A posable toy robot needs the body-side half of its left forearm, 200,000 a year.

All sizes are from the elbow axis, which runs sideways, and from the plane where the two halves meet. At the elbow the forearm sits between two cheeks, each 6.5 mm from that plane, on a journal up to 7.1 mm across. The cheeks' ends are round, 7.5 mm in radius about the axis, and the forearm's wider part has to turn clear of them. On your side a rubber ring presses against the forearm's end face, which should lie 6.4 mm out. The space there ends 7.7 mm above the axis. Behind the joint the upper arm's underside, 0.5 mm below the axis, should stop the arm when it is straight; it bends 77° forward.

The hand has a 5 mm post with an 8.4 mm flange, whose underside is 35.55 mm below the axis. The hand's body begins 38.3 mm below the axis, and the forearm has to end above it. A ring of 1.5 mm cord under the flange wants a squeeze of about a quarter.

The outer half has a 4.3 mm boss for a 2 mm screw, 27.5 mm down and 1 mm back, and a 2.6 mm socket 14 mm down, also 1 mm back. Someone will pull the hand with 50 N.

The hand is held by closing this half on its partner, so it needs no fastener of its own. The half is ABS, 1.5 mm thick, from a two-plate mould.

At the lower end a half-round notch closes round the hand's post with 0.25 mm of play. The floor there leaves about 1.15 mm under the flange for the ring, so the wrist turns stiffly. A 50 N pull bears on this floor, shared by both halves.

The upper end is a rounded tongue, 6.4 mm deep from the joint plane. Its flat side has a 7.25 mm eye and is the face that the elbow's ring rubs on. A heel behind it meets the upper arm's underside and stops the arm at straight.

One screw is enough, since the cheeks keep the upper end shut. Its well is on this side, which faces the body. A 2.4 mm peg in the partner's socket keeps the halves from sliding on each other.

The part in CadQuery (millimetres):

```python
"""Left forearm inner."""

import math
import cadquery as cq

UPPER_ARM, FOREARM = 33.5, 38.5
WALL = 1.5
DRAFT, BOSS_DRAFT = 1.5, 0.7
SEAM = 0.05  # each rim stands this far off the parting, so that the bosses take the screws' pull
REACH = 45  # bosses and ribs are drawn so far, and end in the wall
CLEAR_HOLE, COUNTERBORE = 2.3, 4.4
BOSS, HEAD_BOSS, BOSS_FLOOR, BOSS_NEST = 4.3, 6.7, 1.4, 1
PEG = 2.4
PIVOT, PIVOT_PLAY = 7, 0.25  # knee, elbow and shoulder journals
EDGE, CROWN, LEAN = 1.5, 0.4, 3  # how far the skin's corners are rounded, the bulge of its broad side, its draft

ELBOW_R = 7.5
ELBOW_W = 6.4
ELBOW_BAND = (3.3, 0.4)  # the raised middle of the forearm's tongue: half width, height
# Rows (z, front, back, half width, corner cut)
FORE = ((0.3 - FOREARM, -9, 9.5, 7, 3), (-33, -10.3, 11, 7.6, 3.6), (-22, -11.5, 13, 11, 4.5), (-12, -11.3, 13.5, 11.6, 4.5), (-7.9, -9.6, 12.5, 11, 4))
FORE_SCREW, FORE_PEG = (1, -27.5), (1, -14)
WRIST_D = 5
HEEL_TOP = -34 + UPPER_ARM - 0.05
HEEL = ((0, -13), (11.6, -13), (11.6, -3), (10.8, HEEL_TOP), (0, HEEL_TOP))  # meets the biceps when the arm is straight


def half_outline(v0, v1, h, cut):
    """The corners (along the parting, along the pull) of a row's half section."""
    h0 = h - CROWN
    lean = math.tan(math.radians(LEAN)) * (h0 - cut)
    return [(v0, 0), (v0 + lean, h0 - cut), (v0 + cut, h0), ((v0 + v1) / 2, h), (v1 - cut, h0), (v1 - lean, h0 - cut), (v1, 0)]


def inset(nets, wall):
    """Sections (level, corners) moved in by a wall's thickness, square to the skin."""
    out = []
    for k, (level, corners) in enumerate(nets):
        moved, n = [], len(corners)
        neighbours = nets[max(k - 1, 0):k] + nets[k + 1:k + 2]
        for j, corner in enumerate(corners):
            p = cq.Vector(corner)
            sides = [(cq.Vector(corners[i + 1]) - cq.Vector(corners[i])).normalized() for i in (j - 1, j) if 0 <= i < n - 1]
            way = cq.Vector(sides[0].y + sides[-1].y, -sides[0].x - sides[-1].x).normalized()
            if len(sides) == 1:
                way = cq.Vector(math.copysign(1, way.x), 0)
            slopes = [math.hypot(1, (cq.Vector(near[j]) - p).dot(way) / (at - level)) for at, near in neighbours]
            q = p + way * (wall * min(sum(slopes) / len(slopes), 3) / abs(way.cross(sides[0]).z))
            moved.append((q.x, q.y))
        out.append((level, moved))
    return out


def between(nets, low, high):
    """The sections from one level to another; the outermost are moved there."""
    def at(level):
        k = min(max(sum(n[0] <= level for n in nets) - 1, 0), len(nets) - 2)
        t = min(max((level - nets[k][0]) / (nets[k + 1][0] - nets[k][0]), -0.3), 1.3)
        return level, [(a + (c - a) * t, b + (d - b) * t) for (a, b), (c, d) in zip(nets[k][1], nets[k + 1][1])]
    return [at(low), *(n for n in nets if low + 0.3 < n[0] < high - 0.3), at(high)]


def rounded_curve(points, edge):
    """One smooth curve along a polygon, with its corners rounded over a length."""
    p = [points[0]]
    for a, b in zip(points, points[1:]):
        f = min(edge / (b - a).Length, 1 / 3)
        p += [a + (b - a) * f, b + (a - b) * f, b]
    # the places at the knots of a uniform cubic B-spline with these poles
    knots = [
        p[0],
        (p[1] * 3 + p[2] * 7 + p[3] * 2) * (1 / 12),
        *((a + b * 4 + c) * (1 / 6) for a, b, c in zip(p[2:-4], p[3:-3], p[4:-2])),
        (p[-2] * 3 + p[-3] * 7 + p[-4] * 2) * (1 / 12),
        p[-1],
    ]
    return cq.Edge.makeSpline(
        knots,
        tangents=[(p[1] - p[0]) * 3, (p[-1] - p[-2]) * 3],
        parameters=[float(i) for i in range(len(knots))],
        scale=False,
    )


def skin(wall=0):
    """The lofted half of the forearm, a little past its parting. With a wall: the room inside it."""
    nets = [(z, half_outline(*row)) for z, *row in FORE]
    if wall:
        nets = between(inset(nets, wall), nets[0][0] + wall, nets[-1][0] - wall)
    low, high = nets[0][0], nets[-1][0]
    wires = []
    for level, corners in nets:
        tilt = math.tan(math.radians(DRAFT)) * (1 - 2 * (level - low) / (high - low))  # draft on both ends
        ends = [(p[0] - (q[0] - p[0]) / q[1], -1) for p, q in (corners[:2], corners[:-3:-1])]
        points = [cq.Vector(-u, v, level + tilt * u) for v, u in (ends[0], *corners[1:-1], ends[1])]
        wires.append(cq.Wire.assembleEdges([rounded_curve(points, EDGE), cq.Edge.makeLine(points[-1], points[0])]))
    return cq.Workplane(obj=cq.Solid.makeLoft(wires, True))


def behind():
    """All that lies behind the rim."""
    return cq.Workplane("YZ", origin=(-SEAM, 0, 0)).rect(200, 200).extrude(100)


def elbow(r, x0, x1):
    """A disc about the elbow's axis, wider toward the parting by the draft."""
    wide = r + (x1 - x0) * math.tan(math.radians(1))
    return cq.Workplane(obj=cq.Solid.makeCone(r, wide, x1 - x0, cq.Vector(x0, 0, 0), cq.Vector(1, 0, 0)))


def turned(profile, at):
    """A profile (x, radius), turned about the pull through a place (y, z)."""
    return cq.Workplane("XZ", origin=(0, *at)).polyline(profile).close().revolve(360, (0, 0, 0), (1, 0, 0))


def peg(d, at, start, lead):
    """A pin along the pull, d across at its start and wider toward its end by the draft; lead: a chamfer at its start."""
    wide = d / 2 + (start + REACH) * math.tan(math.radians(BOSS_DRAFT))
    return turned([(start, 0), (start, d / 2 - lead), (start - lead, d / 2), (-REACH, wide), (-REACH, 0)], at)


def head_hole(at):
    """The socket that pilots the other half's boss, the screw's hole, and the room for its head and the driver."""
    r = BOSS / 2 + 0.1
    wide = COUNTERBORE / 2 + REACH * math.tan(math.radians(BOSS_DRAFT))
    return turned([
        (BOSS_NEST + 0.1, 0), (BOSS_NEST + 0.1, r + 0.3), (BOSS_NEST - 0.3, r), (0, r),
        (0, CLEAR_HOLE / 2), (-BOSS_FLOOR, CLEAR_HOLE / 2),
        (-BOSS_FLOOR, COUNTERBORE / 2), (-REACH, wide), (-REACH, 0),
    ], at)


def fore_body(wall=0):
    start, end = 0.5 if wall else -SEAM, wall - ELBOW_W
    heel = cq.Workplane("YZ").polyline(HEEL).close()
    if wall:
        heel = heel.offset2D(-wall, "intersection")
    heel = heel.extrude(end, taper=1)
    front = 2.2 - ELBOW_R + wall
    neck = (
        cq.Workplane("YZ", origin=(start, 0, 0))
        .polyline([(front, -13), (3, -13), (3, -3), (front, -3)])
        .close()
        .extrude(end - start, taper=1)
    )
    tongue = elbow(ELBOW_R - 0.35 - ELBOW_BAND[1] - wall, end, start)
    return skin(wall).union(tongue).union(heel).union(neck)


# the shell, with the raised band of its tongue
arm = (
    fore_body()
    .cut(behind())
    .union(elbow(ELBOW_R - 0.3, -ELBOW_BAND[0], -SEAM))
    .cut(fore_body(WALL))
)

# the well for the screw's head and the locating peg, ended in the middle of the wall
core = fore_body(WALL / 2).union(behind())
arm = arm.union(peg(HEAD_BOSS, FORE_SCREW, BOSS_NEST, 0.2).intersect(core))
arm = arm.union(peg(PEG, FORE_PEG, 2.5, 0.3).intersect(core))

wrist_eye = cq.Workplane("XY", origin=(0, 0, -FOREARM - 1)).circle((WRIST_D + PIVOT_PLAY) / 2).extrude(4)
pivot = cq.Workplane("YZ", origin=(-3, 0, 0)).circle((PIVOT + PIVOT_PLAY) / 2).extrude(-5)

result = arm.cut(wrist_eye).cut(pivot).cut(head_hole(FORE_SCREW))
```
